Between a robot's forearm and its turning wrist sits a housing that carries the A4 reducer and its input shaft in oil, and that must come off with the wrist; 1,000 a year. From the forearm's face, in mm: the forearm has a 100 pilot bore, sixteen M8 on 230 and a 10 dowel 90 out; the reducer's flange, 208 across, bears 133 ahead, with a 172 body reaching 22 back and twelve M8 on 191; the input shaft runs in two 50x72x12 bearings starting at 18 and 72, behind a 50x72x8 seal at 10. A zeroing gauge, M12x1.5, aims at a notch on the wrist 172 ahead and 106 out. The joint passes 2,500 N m of twist and 2,600 N m of bending, and the screws must be reached from outside.

Weight out here loads the whole arm, so the housing is A356. It is sand-cast, because the oil room widens behind its openings, and the bores are then turned.

The sixteen screws run the length of the 19 mm wall, outside the oil room, with their heads in 18 mm pockets in the sloped front edge. At 20 kN each they pass 16 × 20 kN × 0.15 × 0.115 m = 5,500 N m by friction, twice the twist. Bending adds 4 × 2,600 / (16 × 0.23) = 2.8 kN to the worst screw. Hard washers are needed: 20 kN already presses 146 MPa into the aluminium under them.

A 96 mm hub holds both shaft bearings 42 mm apart, face to face. A 6 mm spigot centres the housing on the forearm. The 248 mm outside stays as cast. Two oil ports sit 90° apart, for filling and draining.

CAD program (build123d, mm):

```python
"""Wrist housing."""

import math
from collections import namedtuple
from types import SimpleNamespace as Sizes
from build123d import *

Screws = namedtuple("Screws", "m length count pcd")
Turned = namedtuple("Turned", "start outside inside", defaults=[()])  # steps of (diameter, up to z)
Bearing = namedtuple("Bearing", "bore outside width")
Coupling = namedtuple("Coupling", "teeth mouth engaged")  # a spline, and where its socket begins ahead of the forearm
Cut = namedtuple("Cut", "kind note places size depth inner pitch", defaults=[0, 0])
FOREARM_DROP, FOREARM_LENGTH = 55, 1100
STOCK = 3  # on the machined faces of castings
LEAD_IN = 0.5
PLAY = 0.04
N7 = 0.03
H6 = 0.02
PITCH = {3: 0.5, 4: 0.7, 5: 0.8, 6: 1, 8: 1.25, 10: 1.5, 12: 1.75, 16: 2, 24: 3}
CLEARANCE = {3: 3.4, 4: 4.5, 5: 5.5, 6: 6.6, 8: 9, 10: 11, 12: 13.5, 16: 17.5, 24: 26}
B61910 = Bearing(50, 72, 12)
PINION_SEAL = Bearing(50, 72, 8)
PORT = Sizes(m=12, pitch=1.5, pad=28, depth=12, engaged=9)  # oil plugs and zeroing cartridges
GAUGE = Sizes(head=10, rise=4, shank=5, sunk=8, notch=1.5, gap=2, pin=4, way=6, short=32, long=47, lug=25, stud_seat=16, seat=24)  # notched stud on one link, cartridge with its pin on the other, both on spot faces
SIZE_125 = Sizes(flange=208, body=172, output=152, spigot=22, thick=18, front=36, face=42, web=23, hub=52, sun=52, case=Screws(8, 35, 12, 191), carrier=Screws(10, 40, 9, 124), grip=20, washer=2, pilot=80)
DOWEL = Sizes(d=10, length=24, slot=13)  # between forearm and housing, in a round hole on each side; slot is not used here
A4_FACE = 673
FOREARM = Sizes(rear=-245, front=540, wall=10, end_wall=22, boss=344, recess=226, inner=50, bulkhead=-104, web=30, pilot=100, guard_boss=(84, 42),
                free_rim=(25, 255))
HOUSING = Sizes(d=248, length=160, wall=19, floor=20, ring=34, recess=209, nose=228, slope=20, spigot=6, hub=(96, 84), screws=Screws(8, 160, 16, 230), grip=142, pocket=18, dowel=90)
COUPLINGS = {"A4": Coupling(62, 8, 15), "A5": Coupling(34, 35, 18), "A6": Coupling(19, 147, 21)}
FORK = Sizes(half=92, deck=100, under=84, outer=-162, throat=-182, tail=-345, neck=220, collar=(200, 178, 12), wall=13, tip=100, access=22, seat=139, nose=-168, ledge=(-318, -280))  # the turning wrist's body, which carries the gauge's notch


def frame(origin, z, x=None):
    return Plane(origin, x_dir=x, z_dir=z).location


def up(z, x=0, y=0):
    return Pos(x, y, z)


def down(z, x=0, y=0):
    return Pos(x, y, z) * Rot(180, 0, 0)


def spin(angle):
    return Rot(0, 0, angle)


def polar(radius, angle):
    return radius * math.cos(math.radians(angle)), radius * math.sin(math.radians(angle))


def ring(at, screws):
    """Places on a pitch circle, set evenly to both sides of x."""
    return [at * Pos(*polar(screws.pcd / 2, (k + 0.5) * 360 / screws.count)) for k in range(screws.count)]


def point(at, *xyz):
    return (at * Pos(*xyz)).position


def way(at, *xyz):
    return point(at, *(xyz or (0, 0, 1))) - at.position


X, Y, Z = Vector(1, 0, 0), Vector(0, 1, 0), Vector(0, 0, 1)
HERE = Location()
A4_LINE = frame((0, -FOREARM_DROP, 0), X, Y)  # in the forearm
AHEAD = frame((0, 0, 0), X, Z)  # along A4 in the fork
FORK_ROOT = A4_FACE + SIZE_125.face - FOREARM_LENGTH
CUT = Mode.SUBTRACT
STANDING = (Align.CENTER, Align.CENTER, Align.MIN)


def disc(d, z0, z1, at=HERE, mode=Mode.ADD):
    """A round boss or hole from z0 to z1, at one place or at several."""
    with Locations(*[place * up(min(z0, z1)) for place in (at if isinstance(at, list) else [at])]):
        Cylinder(d / 2, abs(z1 - z0), align=STANDING, mode=mode)


def outline(points, radius=0, at=HERE):
    with BuildSketch(Plane(at)) as sketch:
        area = sum(a[0] * b[1] - a[1] * b[0] for a, b in zip(points, [*points[1:], points[0]]))
        Polygon(*(points if area > 0 else points[::-1]), align=None)
        if radius:
            fillet(sketch.vertices(), radius)
    return sketch.sketch


def prism(points, z0, z1, at=HERE, radius=0, mode=Mode.ADD):
    extrude(outline(points, radius, at * up(z0)), z1 - z0, dir=way(at), mode=mode)


def oblong(x0, x1, y0, y1):
    return [(x0, y0), (x1, y0), (x1, y1), (x0, y1)]


def centred(width, height):
    return oblong(-width / 2, width / 2, -height / 2, height / 2)


def spun(points, at=HERE, radius=0, mode=Mode.ADD):
    """Revolves a section of (radius, z) points, with its corners off the axis rounded."""
    with BuildSketch(Plane(at * Plane.XZ.location)) as section:
        add(outline(points))
        if radius:
            fillet([v for v in section.vertices() if v.X > 0], radius)
    revolve(section.sketch, Axis(at.position, way(at)), mode=mode)


def contour(start, steps, side):
    """The (radius, z) points of a stepped outside (side 1) or bore (side -1), with a lead-in at each edge."""
    points = []
    for k, (d, end) in enumerate(steps):
        edge = [not 0 <= n < len(steps) or side * (d - steps[n][0]) > 4 * LEAD_IN for n in (k - 1, k + 1)]
        points += [(d / 2 - side * LEAD_IN, start), (d / 2, start + LEAD_IN)] if edge[0] else [(d / 2, start)]
        points += [(d / 2, end - LEAD_IN), (d / 2 - side * LEAD_IN, end)] if edge[1] else [(d / 2, end)]
        start = end
    return points


def turned(shape):
    inside = contour(shape.start, shape.inside, -1) or [(0, shape.start), (0, shape.outside[-1][1])]
    spun(contour(shape.start, shape.outside, 1) + inside[::-1])


def bored(note, places, d, depth, inner=0):
    """A seat whose floor is machined down to the diameter inner."""
    return Cut("bore", note, places, d, depth, inner)


def drilled(note, places, d, depth, pointed=False):
    return Cut("drill", note, places, d, depth, 0.3 * d * pointed)


def sunk(note, places, d, depth):
    return Cut("counterbore", note, places, d, depth)


def tapped(note, places, m, depth, pitch=None):
    return Cut("tap", note, places, m, depth, pitch=pitch or PITCH[m])


def ports(note, places, depth=PORT.depth):
    return tapped(note, places, PORT.m, depth, PORT.pitch)


def spot_faced(note, places, d):
    return sunk(note, [place * up(STOCK) for place in places], d, STOCK)


def gauge_seat(notch, reach, lean=0):
    """Where a cartridge sits so that its pin points at that notch."""
    return notch * up(GAUGE.rise) * Rot(0, lean, 0) * up(GAUGE.gap + reach)


def gauge_holes(seat, depth):
    return [spot_faced("cartridge's seat", [seat], GAUGE.seat), drilled("gauge pin's way", [seat], GAUGE.way, depth), ports("zeroing cartridge", [seat])]


def gauge_stock(notches=(), seats=()):
    """What is cast on, to be spot-faced."""
    for places, d in ((notches, GAUGE.stud_seat), (seats, GAUGE.seat)):
        for place in places:
            disc(d - 3, -2, STOCK - 1, place)


def pilot_hole(tap):
    return drilled(tap.note, tap.places, round(tap.size - tap.pitch, 1), tap.depth + 2 * tap.pitch, pointed=True)


def cutter(cut):
    """What one feature takes away."""
    with BuildPart() as tool:
        if cut.kind == "face":
            spun(oblong(cut.inner / 2, cut.size / 2, 0, cut.depth + 0.5))
        elif cut.kind == "flat":
            prism(centred(*cut.size), 0, cut.depth + 0.5, radius=10)
        elif cut.kind == "bore":
            r = cut.size / 2
            spun([(0, -cut.depth), (r, -cut.depth), (r, -LEAD_IN), (r + LEAD_IN, 0), (r + LEAD_IN, 0.3), (0, 0.3)])
        elif cut.kind == "back":
            disc(cut.size, -cut.depth - STOCK - 0.5, -cut.depth)
        elif cut.kind == "groove":
            disc(cut.size, -cut.depth, cut.pitch - cut.depth)
        elif cut.kind == "chamfer":
            spun([(cut.size / 2 - LEAD_IN, -2 * LEAD_IN), (cut.size / 2 + LEAD_IN + 0.3, 0.3), (cut.size / 2 - LEAD_IN, 0.3)])
        elif cut.kind == "keyway":
            with BuildSketch():
                SlotOverall(*cut.size)
            extrude(amount=cut.depth, both=True)
        elif cut.kind == "ream":
            add(cutter(drilled(cut.note, cut.places, cut.size, cut.depth, pointed=True)))
        elif cut.kind == "tap":
            disc(cut.size, -cut.depth, 0.3)
            add(cutter(pilot_hole(cut)))
        else:
            spun([(0, -cut.depth - cut.inner), (cut.size / 2, -cut.depth), (cut.size / 2, 0.3), (0, 0.3)])
    return tool.part


def machined(cuts):
    tools = [(cutter(cut), cut.places) for cut in cuts]
    if tools:
        add([place * tool for tool, places in tools for place in places], mode=CUT)


HOUSING_AT = A4_LINE * up(FOREARM.front)
HOUSING_SEAT = A4_FACE - FOREARM.front
HOUSING_PORTS = [spin(angle) * frame((HOUSING.d / 2 + 2, 0, 70), X) for angle in (45, 135)]  # filler and drain
FORK_NOTCH = AHEAD * frame((FORK.collar[0] / 2 + 2, 0, FORK_ROOT - 3), X, -Z)
A4_GAUGE = gauge_seat(HOUSING_AT.inverse() * Pos(FOREARM_LENGTH, -FOREARM_DROP) * FORK_NOTCH, GAUGE.long, 60)
HOUSING_SEAL = COUPLINGS["A4"].mouth + 2
HUB_BEARINGS = HOUSING_SEAL + PINION_SEAL.width, HOUSING.hub[1] - B61910.width
HOUSING_BORE = [(PINION_SEAL.outside + 4, HOUSING_SEAL), (PINION_SEAL.outside, HUB_BEARINGS[0]), (B61910.outside - N7, HUB_BEARINGS[0] + B61910.width), (B61910.outside - 6, HUB_BEARINGS[1]),
                (B61910.outside - N7, HOUSING.hub[1]), (SIZE_125.body, HOUSING_SEAT), (HOUSING.recess, HOUSING.length)]
HOUSING_SHAPE = Turned(-HOUSING.spigot, [(FOREARM.pilot - PLAY, 0), (HOUSING.d + 6, HOUSING.length)], HOUSING_BORE)  # the outside stays as cast
HOUSING_CUTS = [sunk("screw pockets", ring(up(HOUSING.length), HOUSING.screws), HOUSING.pocket, HOUSING.length - HOUSING.grip),
                drilled("forearm screws", ring(down(0), HOUSING.screws) + ring(up(HOUSING.grip), HOUSING.screws), CLEARANCE[HOUSING.screws.m], HOUSING.grip / 2 + 1),
                bored("dowel H7", [down(0, HOUSING.dowel)], DOWEL.d + H6, DOWEL.length / 2 + 1),
                tapped("reducer screws", ring(up(HOUSING_SEAT), SIZE_125.case), SIZE_125.case.m, 20),
                ports("oil plugs", HOUSING_PORTS, HOUSING.wall + 6),
                *gauge_holes(A4_GAUGE, GAUGE.long)]


def wrist_housing_casting(fettling=0):
    """fettling: what the pattern leaves on the front slope, to be dressed off with the burrs of the screw pockets."""
    h, r, (hub, top) = HOUSING, HOUSING.d / 2, HOUSING.hub
    seat, land, (rear, front) = B61910.outside / 2 - STOCK, min(HOUSING_BORE)[0] / 2 - STOCK, (HUB_BEARINGS[0] + B61910.width - STOCK, HUB_BEARINGS[1] + STOCK)
    with BuildPart() as housing:
        spun([(seat + 2, -h.spigot - STOCK), (FOREARM.pilot / 2 + STOCK, -h.spigot - STOCK), (FOREARM.pilot / 2 + STOCK, -STOCK), (r, -STOCK), (r, h.length - h.slope + fettling), (h.nose / 2, h.length + fettling), (h.nose / 2, h.length + STOCK),
              (h.recess / 2 - STOCK, h.length + STOCK), (h.recess / 2 - STOCK, HOUSING_SEAT + STOCK), (SIZE_125.body / 2 - STOCK, HOUSING_SEAT + STOCK), (SIZE_125.body / 2 - STOCK, HOUSING_SEAT - h.ring + 8),
              (r - h.wall, HOUSING_SEAT - h.ring - 6), (r - h.wall, h.floor + 6), (r - h.wall - 7, h.floor - 1), (hub / 2 + 7, h.floor - 1), (hub / 2, h.floor + 6), (hub / 2 - 1, top + STOCK),
              (seat, top + STOCK), (seat, front), (land, front), (land, rear), (seat, rear), (seat, HOUSING_SEAL - STOCK), (seat + 2, HOUSING_SEAL - STOCK)])
        disc(PORT.pad, -12, 0, HOUSING_PORTS)
        disc(PORT.pad - 6, -24, 0, A4_GAUGE)
        disc(GAUGE.seat + 0.5, STOCK - 1, 30, A4_GAUGE, CUT)
        gauge_stock(seats=[A4_GAUGE])
    return housing.part


with BuildPart() as housing:
    add(wrist_housing_casting())
    with BuildPart(mode=Mode.INTERSECT):
        turned(HOUSING_SHAPE)
        spun(oblong(HOUSING.d / 2, HOUSING.d, 2, HOUSING.length - 2))
    machined(HOUSING_CUTS)

result = housing.part
```
